The parking shaft of a brake caliper leaves the housing through a plain bush, and grit must be kept out of it. Design the ring that closes the gap between the fixed bracket and the turning lever.

Heights are from the bracket's outer face:

- The housing's spigot, 23 mm in diameter and round the shaft, stands 3 mm proud of that face.
- The lever's flat back lies at 5 mm and covers at least a 12 mm radius. It turns up to 40° and back at each use of the parking brake.
- A screw head beside the spigot leaves a 17 mm radius free.

There is no pressure, only mud, salt water and perhaps spilt brake fluid. 100,000 a year.

With no pressure to hold, a light wiping lip is enough. The ring is EPDM, for water and brake fluid.

Its foot has a 22 mm bore and is stretched about 4.5% onto the 23 mm spigot, so it needs no groove or glue. The foot is 2.5 mm wide and reaches a radius of 13.5 mm, well inside the screw head.

From the foot a conical lip leans inwards and stands 5.5 mm high. The lever's back is at 5 mm, so it bends the lip by 0.5 mm and keeps it in contact through the swing. The lip ends at a radius of 11.2 mm, within the area that the lever covers.

Compression moulding makes it in one piece. The mould parts at the foot, which keeps flash off the wiping edge.

The part in FreeCAD (millimetres):

```python
"""Lever seal. Stretched onto the spigot; its conical lip is bent in by the back of the lever."""

import FreeCAD as App
import Part
from FreeCAD import Vector

LEVER_SEAL = [(11, 0), (13.5, 0), (13.5, 2), (12.4, 3.2), (11.2, 5.5), (10, 5.5), (11, 3.1)]

points = [Vector(r, 0, z) for r, z in LEVER_SEAL]
profile = Part.Face(Part.makePolygon(points + points[:1]))
result = profile.revolve(Vector(0, 0, 0), Vector(0, 0, 1), 360)

Part.show(result)
```
